When a robot picks up its gripper, a central shank enters first, and then two pins must find 10 mm holes in the receiver and stop the gripper from rolling. They stand 40.5 mm to each side of the shank's axis.

In the gripper's aluminium block each has a 10 mm H7 seat, 5 mm deep from the coupling face, with an M5 thread below it. An M5 x 25 cap screw is at hand; its head is 8.5 mm across, and the thread is deep enough for 13 mm of screw below the face. Assume that one pin may take a whole sideways stop, 400 N. They slide in and out at every hand change, with oil and fine debris about. 400 a year.

Wear, not strength, governs here. As a tube with a 5.3 mm bore the pin still has 56 mm² of section, and 400 N gives it only 7 MPa of shear. The bore lets the M5 screw pass through, so the pin needs no thread of its own and can be replaced from the front when worn. But the fillet under the screw's head may be 5.7 mm across, and on a sharp 5.3 mm edge the head could ride instead of sitting flat. So the bore's outer edge has a 0.3 mm chamfer, which opens it to 5.9 mm.

It is 17 mm long: 5 mm in the seat and 12 mm out, which leaves the 25 mm screw 13 mm below the face. The outside is ground to 9.98 mm, one size for both seat and receiver. Its last 3 mm tapers to 8.5 mm, the width of the screw's head, so the head leads in and no edge catches. Stainless 420 is turned, hardened and ground centreless.

CAD program (CadQuery, mm):

```python
"""Side pin."""

import cadquery as cq

lead, small_lead = 0.5, 0.3  # the small one clears the fillet under the screw's head
slip = 0.02  # play of the ground pilots in their H7 seats
pin_out = 12
pin_d, pin_seat_depth, pin_bore_d, pin_taper_l, pin_end_d = 10, 5, 5.3, 3, 8.5

r, bore_r = (pin_d - slip) / 2, pin_bore_d / 2
result = (
    cq.Workplane("XZ")
    .polyline([
        (bore_r, -pin_seat_depth),
        (r - lead, -pin_seat_depth),
        (r, lead - pin_seat_depth),
        (r, pin_out - pin_taper_l),
        (pin_end_d / 2, pin_out),
        (bore_r + small_lead, pin_out),
        (bore_r, pin_out - small_lead),
    ])
    .close()
    .revolve(360, (0, 0, 0), (0, 1, 0))
)
```
